Four of these beams run lengthwise in the load deck of a panel-carrying robot, between two cross rails whose facing sides are 990 mm apart, and hold up a plywood board. The load is 11.8 kN, and an uneven stack can put half of it on one beam, spread along its length. The cross rails are 45 mm high and take an M10 screw on the beam's axis at each end, the board needs M6 fixings on top at the middle and 300 mm to either side, and 200 beams are made a year.

Slotted 45 × 45 mm aluminium profile answers the brief with two operations: saw to 990 mm, and tap the core M10, 30 mm deep, at both ends. It matches the cross rails' height, so the board lies flat on all of them.

The worst beam carries 5.9 kN over 990 mm, which gives 5.9 × 990/8 = 730 N m. The section modulus is about 6,940 mm³, so the stress is 105 MPa, against a yield of about 170 MPa for 6063-T6. It sags about 7 mm at most if the ends are taken as free to turn.

The 10 mm slot on top takes drop-in nuts for the board's M6 screws wherever they are wanted, so no cross holes weaken the beam. A welded steel frame would need drilling, coating and straightening for the same job.

CAD program (CadQuery, mm):

```python
"""Long rail."""

import cadquery as cq

PROFILE = 45
DECK_L = 1080
SLOT_W, SLOT_LIP, SLOT_DEEP, SLOT_ROOM, CORE_D = 10.2, 4.5, 13.5, 20, 8.5  # series 45 profile, slot 10
CORE_TAP = 30
LONG_RAIL_L = DECK_L - 2 * PROFILE


def profile(length):
    """A length of profile along z, with an M10 thread in its core at both ends."""
    half, floor = PROFILE / 2, PROFILE / 2 - SLOT_DEEP
    groove = [(half, SLOT_W / 2), (half - SLOT_LIP, SLOT_W / 2), (half - SLOT_LIP, SLOT_ROOM / 2), (floor + 4, SLOT_ROOM / 2), (floor, SLOT_ROOM / 2 - 4)]
    slot = (
        cq.Workplane("XY")
        .polyline(groove + [(x, -y) for x, y in groove[::-1]])
        .close()
        .extrude(length)
    )
    pockets = (
        cq.Workplane("XY")
        .rarray(PROFILE - 12, PROFILE - 12, 2, 2)
        .rect(8, 8)
        .extrude(length)
        .edges("|Z")
        .fillet(1.5)
    )

    bar = cq.Workplane("XY").rect(PROFILE, PROFILE).extrude(length).edges("|Z").fillet(3)
    for angle in (0, 90, 180, 270):
        bar = bar.cut(slot.rotate((0, 0, 0), (0, 0, 1), angle))
    bar = bar.cut(pockets)

    bar = bar.faces(">Z").workplane(origin=(0, 0, 0)).hole(CORE_D)
    for end in (">Z", "<Z"):
        bar = bar.faces(end).workplane(origin=(0, 0, 0)).hole(10, CORE_TAP)
    return bar


def make_long_rail():
    return profile(LONG_RAIL_L)


result = make_long_rail()
```
